The tail of a quadcopter carries its antennas, which are struck in rough landings; the mounting must yield and recover.

Datum: centre of the electronics stack, x to the tail, heights from the floor's upper face, mm.

- Two standoffs, 8 across, at (273.5, ±27), between the floor and a top plate 49 above it. They are knurled for 8 at each end and waisted to 6.5 between. Both plates are 2.5 thick.
- Tail edges of the plates, each side: top from (279, 16.5) to (287, 33.5); floor from (283, 22) to (279.5, 35.5).
- Two SMA bulkhead sockets (1/4-36 thread, 8 hexagon), pointing up, back and apart. They must not turn when an antenna is screwed on.
- Their coaxial leads come from the body along the centre line.
- One receiver antenna: a 3 T or a 4.5 sleeve, fitted without tools.
- A battery may slide to x = 290 on the top plate; nothing higher than it there.
- 1,000 a year.

TPU of 95 Shore A bends and returns. At 1,000 a year I mould it, with 0.5 degrees of draft and a shell open below and behind for the core. The sockets are fitted through the same opening.

It needs no screws. Bores of 7.8 mm push over the 8 mm standoffs, and the sleeves are 49.2 mm tall, so the plates squeeze them. Rebates fit the plates' ends.

The roof slopes back at 23 degrees, and each half is swept 14 degrees, which spreads the antennas. It is 4 mm thick at the sockets: a hexagon pocket, 8.1 mm across flats and 2 mm deep, stops them turning and leaves 2 mm to clamp. An arch underneath passes the leads.

Two low lugs have slit eyes 0.2 mm smaller than the antennas: 4.3 mm for the sleeve and 2.8 mm for the T.

The thick roof beside 1.2 mm walls may show sink marks.

The model, in FreeCAD:

```python
"""Antenna mount. Pushed over the tail standoffs and squeezed between the plates; two SMA sockets in its roof, and two lugs for the receiver's antenna.

Here z = 0 lies 5 mm below the floor's upper face, from which the brief counts heights.
"""

import math
import FreeCAD as App
import Part
from FreeCAD import Vector

PLATE = 2.5
THIN = 2
ARM = 7
INSIDE = 40
BOTTOM_Z = PLATE  # underside of the floor, which is the bottom plate
FLOOR_Z = BOTTOM_Z + PLATE
CLAMP_Z = FLOOR_Z + ARM
DECK_Z = CLAMP_Z + THIN
CEILING_Z = DECK_Z + INSIDE
TOP_Z = CEILING_Z + PLATE
PAST = 40  # how far a cutting body runs past a piece
TAIL_STANDOFF = (273.5, 27)
BAY_X = 196.5
TOP_OUTLINE = [(-201, 13, 9), (-214, 21, 1), (-211, 41, 20), (-176, 46.5), (-165, 37, 6), (-104, 35, 70), (-83, 47.5), (-71, 48.5), (-59, 38.5, 14),
               (26, 38.5, 14), (47, 53), (63, 50), (70, 40.5, 10), (104, 36, 80), (126, 35.5), (130, 32.5), (231, 32, 40), (248.5, 42.5),
               (287, 33.5, 1), (279, 16.5, 1), (255, 10.5, 4), (251, 0, 8)]
FRONT_LOBE, REAR_LOBE = [(-87, 52), (-82, 60)], [(111, 61), (117.5, 48)]
PLATE_WAIST = [(-43, 69.5), (-25, 36.5, 12), (25, 36.5, 14), (61, 66)]
FRONT_SCALLOP = [(-78, 44, 8), (-61, 46, 8), (-52, 67.5, 4)]  # in the bottom plate, outside the arm's screws
REAR_SCALLOP = [(63, 47, 8), (88, 46, 8), (98, 62, 4)]
BOTTOM_OUTLINE = [(-220, 40.5, 16), (-175, 45.5), (-160, 31.5), (-119, 32), (-112, 38), (-91, 42), *FRONT_LOBE, *FRONT_SCALLOP, *PLATE_WAIST,
                  *REAR_SCALLOP, *REAR_LOBE, (123, 38.5, 3), (163, 34.5), (167, 30), (225, 29.5, 3), (238, 43.5), (279.5, 35.5), (283, 22),
                  (276.5, 16, 4)]  # a notch for the coaxial leads
STANDOFF_D = 8
DRAFT = 0.5  # up and down from the lower edge of the head
SQUEEZE = 0.2  # by which the bores and eyes are smaller than what they grip, and the sleeves taller than the bay
MOUNT_PLAY, LEAD_IN = 0.2, 0.3
MOUNT_SLEEVE = [(292, 0), (292, 10), (279, 16.5), (267, 19.5), (264.5, 23), (264.5, 32), (270, 37.4)]
KNEE = (294.5, 23)  # where leg and lug meet
MOUNT_HEAD = [*MOUNT_SLEEVE, (324, 24.8), (324, 0)]
MOUNT_LEG = [*MOUNT_SLEEVE, (284, 34.1), KNEE, (332, 13.6), (332, 0)]
MOUNT_ROOM = [(293.1, 0), (293.1, 10.7), (279.5, 17.5), (274, 27), (280.3, 33.8), (283.4, 33.1),
              (294, 21.1), (319, 14.8), (322, 11), (335, 7.8), (335, 0)]
SIDE_ROOM = [(289.5, 28.3), KNEE, (324, 15.6), (324, 24), (309, 24), (307.3, 27.4), (290, 31.4)]  # in the head, outside the lug
SLEEVE_ROOM = [(278, 17.9), (267.6, 20.5), (265.6, 23.4), (265.6, 31.5), (270.3, 36.2), (279.2, 34.1), (272.6, 27)]  # from both ends
HEAD_Z, LUG_Z = 26.5, 21
ROOF_X, ROOF_SWEEP, ROOF_SLOPE = 302, 14, 23
BACK_X, BACK_LEAN = 320.5, 6
CORNER_X, CORNER_SWEEP = 344, 48  # chamfer between the head's side and its back
BROW_X, BROW_SLOPE = 293.5, 15
CROWN_Z = TOP_Z + 1  # a flat for the mould's gate
ROOF, SIDE_ROOF, MOUNT_WALL = 4, 2, 1.2
BORE = STANDOFF_D - SQUEEZE  # each sleeve is a tube on two ribs and a web
GROOVE, GROOVE_X = (7, 3), 300
SMA_AT = (8.5, 12.5)
SMA_HOLE, SMA_CHAMFER = 6.5, 0.5  # antenna face: SMA bulkhead socket, 1/4-36; its washer and nut bear on the flat roof
SMA_HEX = (8.1, 2)  # pocket for the socket's 8 mm hexagon: across flats, deep
COAX_PORT = [(280, 0), (280, 12.5), (282.5, 17.5), (294.3, 12), (294.3, 0)]  # an arch under the head
LUG_TIP = [(307.5, HEAD_Z), (307.5, LUG_Z), (320, LUG_Z), (322.5, 16), (327.5, 15.5), (331.5, 11), (330.5, BOTTOM_Z), (334, BOTTOM_Z), (334, HEAD_Z)]
LUG_WINDOW = [(311, 11.5), (311, 17), (317, 19), (319.5, 14.5)]
LUG_EYES = [((301, 15.5), 7, 4.5, -50, 1.2), ((325, 10.5), 5, 3, 95, 2)]  # centre, mouth, antenna, and the angle and width of the slit
SLIT = 8

X_AXIS, Y_AXIS, Z_AXIS = Vector(1, 0, 0), Vector(0, 1, 0), Vector(0, 0, 1)
XZ = App.Placement(Vector(0, 0, 0), App.Rotation(X_AXIS, 90))  # its normal is -y


def whole(half):
    """A symmetric outline from its far half."""
    return [*half, *((x, -y, *r) for x, y, *r in reversed(half) if y)]


def shape(points):
    """A flat face with sharp corners."""
    return Part.Face(Part.makePolygon([*points, points[0]]))


def moved(x, y, z):
    return App.Placement(Vector(x, y, z), App.Rotation())


def below(solid, *planes):
    """What lies behind all the planes, each given by a placement whose z axis is the normal."""
    for plane in planes:
        space = Part.makeBox(1000, 1000, 500, Vector(-500, -500, -500))
        solid = solid.common(space.transformed(plane.toMatrix()))
    return solid


def swept(x, lean, sweep=ROOF_SWEEP):
    """A facet of the antenna mount's far half, which crosses the centre line at x, level with the top plate."""
    return App.Placement(Vector(x, 0, TOP_Z), App.Rotation(Z_AXIS, sweep) * App.Rotation(Y_AXIS, lean))


def back_facets():
    return swept(BACK_X, 90 + BACK_LEAN), swept(CORNER_X, 90 + BACK_LEAN, CORNER_SWEEP)


def drafted(corners, z, height):
    """A prism that narrows by the mould's draft away from z."""
    base = [Vector(x, y, z) for x, y in corners]
    following = base[1:] + base[:1]
    area = sum(a.x * b.y - b.x * a.y for a, b in zip(base, following))
    inset = math.copysign(abs(height) * math.tan(math.radians(DRAFT)), area)
    normals = []
    for a, b in zip(base, following):
        length = math.hypot(b.x - a.x, b.y - a.y)
        normals.append(Vector((a.y - b.y) / length, (b.x - a.x) / length, 0))
    end = []
    for i, point in enumerate(base):
        before, after = normals[i - 1], normals[i]
        shift = (before + after) * (inset / (1 + before.dot(after)))
        end.append(point + shift + Vector(0, 0, height))
    faces = [shape(base), shape(end)]
    for i in range(len(base)):
        faces.append(shape([base[i - 1], base[i], end[i], end[i - 1]]))
    solid = Part.Solid(Part.Shell(faces))
    if solid.Volume < 0:
        solid.reverse()
    return solid


def sleeve(z, height):
    """The tube round a tail standoff, before it is bored; it narrows away from z."""
    radius = BORE / 2 + MOUNT_WALL
    length = abs(height)
    return Part.makeCone(radius, radius - length * math.tan(math.radians(DRAFT)), length,
                         Vector(*TAIL_STANDOFF, z), Vector(0, 0, math.copysign(1, height)))


def turned(profile):
    """A body turned about the z axis from points (radius, z)."""
    return shape([Vector(r, 0, z) for r, z in profile]).revolve(Vector(0, 0, 0), Z_AXIS, 360)


def countersunk(radius, mouth, depth):
    """A cutter for a hole down from z = 0, with a 90 degree countersink and free space above it."""
    return turned([(0, depth), (mouth, depth), (mouth, 0), (radius, radius - mouth), (radius, -depth), (0, -depth)])


def across(corners, reach):
    """A prism drawn from the side, which reaches equally far to both sides of the centre line."""
    return shape([Vector(x, -reach, z) for x, z in corners]).extrude(Vector(0, 2 * reach, 0))


def mount_room():
    """The hollows of the antenna mount's far half that are open below."""
    ceiling = swept(ROOF_X, ROOF_SLOPE) * moved(0, 0, -ROOF)
    room = drafted(whole(MOUNT_ROOM), BOTTOM_Z, TOP_Z).fuse(drafted(SLEEVE_ROOM, BOTTOM_Z, HEAD_Z - BOTTOM_Z))
    room = below(room, XZ, moved(0, 0, CEILING_Z - MOUNT_WALL), ceiling)
    room = room.fuse(drafted(SIDE_ROOM, HEAD_Z, TOP_Z - SIDE_ROOF - HEAD_Z))
    room = below(room, ceiling * moved(0, 0, ROOF - SIDE_ROOF))
    room = room.cut(sleeve(CEILING_Z, -CEILING_Z))
    # Pocket that keeps the socket from turning; one flat lies along the lug
    radius = SMA_HEX[0] / 2 / math.cos(math.radians(30))
    angles = [math.radians(60 * i - 2 * ROOF_SWEEP) for i in range(6)]
    pocket = shape([Vector(SMA_AT[0] + radius * math.cos(a), SMA_AT[1] + radius * math.sin(a), 0) for a in angles])
    pocket = pocket.extrude(Vector(0, 0, SMA_HEX[1]))
    return room.fuse(pocket.transformed(ceiling.toMatrix())).removeSplitter()


def lug_openings():
    """The lug's tip, its window and the slits of its eyes."""
    reach = KNEE[1]
    window = across(LUG_WINDOW, reach)
    window = window.makeFillet(1, [e for e in window.Edges if e.Length > reach])
    openings = [across(LUG_TIP, reach), window]
    for centre, _, _, angle, width in LUG_EYES:
        slit = Part.makeBox(SLIT, width, 2 * reach, Vector(0, -width / 2, -reach))
        place = XZ * App.Placement(Vector(*centre, 0), App.Rotation(Z_AXIS, angle))
        openings.append(slit.transformed(place.toMatrix()))
    return openings


roof, span = swept(ROOF_X, ROOF_SLOPE), 2 * MOUNT_SLEEVE[-1][1]
low, high = FLOOR_Z - SQUEEZE / 2, CEILING_Z + SQUEEZE / 2

# Head, with its swept roof, leaning back and chamfered corner; leg and lug under it
part = below(drafted(whole(MOUNT_HEAD), HEAD_Z, PAST), roof, *back_facets())
part = part.fuse(drafted(whole(MOUNT_LEG), HEAD_Z, BOTTOM_Z - HEAD_Z))
part = below(part, XZ).removeSplitter()
part = part.cut(mount_room())
web = HEAD_Z + MOUNT_WALL
part = part.cut(drafted(SLEEVE_ROOM, TOP_Z, web - TOP_Z).cut(sleeve(web, PAST)))

# Bore for the standoff, which it grips at both knurls
half = [(0, low), (BORE / 2 + LEAD_IN, low), (BORE / 2, low + LEAD_IN)]
bore = turned([*half, *((r, low + high - z) for r, z in reversed(half))])
part = part.cut(bore.translated(Vector(*TAIL_STANDOFF, 0)))

# Hole for the socket
hole = countersunk(SMA_HOLE / 2, SMA_HOLE / 2 + SMA_CHAMFER, ROOF)
part = part.cut(hole.transformed((roof * moved(*SMA_AT, 0)).toMatrix()))

# Openings of the lug; its eyes flare outward
for opening in lug_openings():
    part = part.cut(opening)
(x0, y0), (x1, y1) = KNEE, MOUNT_LEG[-2]
for (x, z), mouth, antenna, *_ in LUG_EYES:
    eye = countersunk((antenna - SQUEEZE) / 2, mouth / 2, SLIT)
    place = App.Placement(Vector(x, y0 + (y1 - y0) * (x - x0) / (x1 - x0), z), App.Rotation(X_AXIS, -90))
    part = part.cut(eye.transformed(place.toMatrix()))
part = part.fuse(part.mirror(Vector(0, 0, 0), Y_AXIS)).removeSplitter()

# Flat top, brow and crown
rise = PAST * math.tan(math.radians(BROW_SLOPE))
brow = [(BROW_X - PAST, TOP_Z), (BROW_X, TOP_Z), (BROW_X + PAST, TOP_Z + rise), (BROW_X - PAST, TOP_Z + PAST)]
part = part.cut(across(brow, span))
part = below(part, moved(0, 0, CROWN_Z))

# Groove down the middle of the roof
groove = Part.makeBox(PAST, GROOVE[0], 2 * GROOVE[1], Vector(0, -GROOVE[0] / 2, -GROOVE[1]))
place = App.Placement(Vector(GROOVE_X, 0, CROWN_Z), App.Rotation(Y_AXIS, ROOF_SLOPE))
part = part.cut(groove.transformed(place.toMatrix()))

# Arch for the coaxial leads
part = part.cut(drafted(whole(COAX_PORT), 0, HEAD_Z))

# Rebates for the ends of both plates
for outline, z in ((TOP_OUTLINE, high), (BOTTOM_OUTLINE, low - PLATE)):
    end = [c[:2] for c in outline if c[0] > MOUNT_SLEEVE[-1][0]]
    (x0, y0), (x1, y1) = sorted(end, key=lambda c: -c[1])[:2]
    along = lambda y: x0 + (x1 - x0) * (y - y0) / (y1 - y0) + MOUNT_PLAY
    rebate = shape([Vector(x, y, z) for x, y in whole([(BAY_X, span), (along(span), span), (along(y1), y1)])])
    part = part.cut(rebate.extrude(Vector(0, 0, PLATE)))

result = part.removeSplitter()
Part.show(result)
```
